To change a lock's code, this ring has to push a stack of rings 2.1 mm toward the lock's head against a 4.7 N spring, and stay there by itself. Measured from its face toward the head, it fills 3.8 mm between the last code ring, 18.8 mm across, which it must back against a 1,500 N pull, and a hand-turned ring with two noses hanging 2.3 mm below that height, rounded to 1 mm radius, from radius 7.45 outward, at 145° and 325°, which swing 90° toward higher angles. It slides without turning on a 12.5 mm tube whose keys, 3.2 mm wide at 180° and 1.8 mm at 0° to radius 7.15, run from 0.3 to 5 mm up; it dips into a 19.1 mm bore below, sits in an 18.5 mm skirt, lets 4.6 mm teeth reaching radius 8.15 through at 90°, and must stand damp, at 300,000 a year.

Ramps and notches that all face one way suit a zinc die casting, passivated against damp. It is parted 1.1 mm up, just under the deepest notches, with the bore drafted 1° both ways from there.

Each nose rests in a notch 2.4 mm deep with a steep back. A ramp 6 mm long, at about 22°, lifts it out, and 90° on it drops into a notch 0.2 mm deep. That leaves 2.3 − 0.2 = 2.1 mm of stroke, held without a hand on it.

Inside the ramps a collar of radius 7.15 keeps its full height. At the top of the stroke 1.2 mm of the ring is still on the tube's keys, so it cannot turn.

The outside is 18.3 mm, to enter the bore and the skirt. The teeth's passage is closed on the outside by a wall of 0.6 mm or more, so the last code ring is backed there too.

The model, in CadQuery:

```python
"""Cam ring. Pushes the gate rings out of the dials' notches and over the lugs, so that the code can be changed."""

from math import cos, radians, sin, tan
import cadquery as cq

TUBE_D = 12.5
LUG_AT = 7.15
WIDE_LUG = 3.2
NARROW_LUG = 1.8
PLAY = 0.15
PASSAGE_W = 5.8
GATE_AT = 8.5
CAM_D, CAM_L = 18.3, 3.8  # closed over the teeth's passage, where it backs the last gate ring
CAM_PARTING = 1.1  # just under the deep notches; the bore is drafted both ways from here
NOSE_R, NOSE_H, NOSE_ANGLE, RESET_TURN = 1, 2.3, 145, 90
RAMP_L, DETENT_R, DETENT = 6, 1.5, 0.2
DRAFT = 1
EDGE = 0.2


def radial(angle, z):
    """A plane that looks outward at this angle, with its x round the ring and its y along the axis."""
    a = radians(angle)
    return cq.Plane(origin=(0, 0, z), xDir=(-sin(a), cos(a), 0), normal=(cos(a), sin(a), 0))


def flared(d, keys, z, length, angle):
    """A circle with round-topped keys: (angle, width, radius reached), at z,
    carried along the axis by length and widening by the draft angle."""
    grow = abs(length) * tan(radians(angle))
    end = z + length

    def cone(plane, r):
        return (
            cq.Workplane(plane)
            .polyline([(0, z), (r, z), (r + grow, end), (0, end)])
            .close()
            .revolve(360, (0, 0), (0, 1))
        )

    body = cone("XZ", d / 2)
    for at, width, reach in keys:
        w = width / 2
        key = (
            cq.Workplane(radial(at, 0))
            .polyline([(-w, z), (w, z), (w + grow, end), (-w - grow, end)])
            .close()
            .extrude(reach + 1)
            .intersect(cone(radial(at + 90, 0), reach))  # the cone's seam lies opposite the key
        )
        body = body.union(key)
    return body


def lugs(grow=0):
    return [(180, WIDE_LUG + 2 * grow, LUG_AT + grow), (0, NARROW_LUG + 2 * grow, LUG_AT + grow)]


def ring_bore(gate_w, z, length):
    """The hole of a ring on the tube: two lug recesses and the gate."""
    return flared(TUBE_D + 2 * PLAY, [*lugs(PLAY), (90, gate_w, GATE_AT)], z, length, DRAFT)


deep, back = NOSE_H + 0.1, -NOSE_R - PLAY
cam = cq.Workplane("XY").circle(CAM_D / 2).extrude(CAM_L).faces(">Z").edges().chamfer(EDGE / 2)
for angle in (NOSE_ANGLE, NOSE_ANGLE + 180):
    notch = (  # deep notch and ramp
        cq.Workplane(radial(angle, CAM_L))
        .polyline([(back - 0.1, 0), (back, -deep), (0, -deep), (RAMP_L, 0)])
        .close()
        .extrude(CAM_D)
    )
    detent = (  # shallow notch
        cq.Workplane(radial(angle + RESET_TURN, CAM_L + DETENT_R - DETENT))
        .circle(DETENT_R)
        .extrude(CAM_D)
    )
    cam = cam.cut(notch).cut(detent)

# a collar inside the ramps stays on the lugs through the whole stroke
cam = cam.union(cq.Workplane("XY").circle(LUG_AT).extrude(CAM_L))
for face in (0, CAM_L):
    cam = cam.cut(ring_bore(PASSAGE_W, CAM_PARTING, face - CAM_PARTING))

result = cam
```
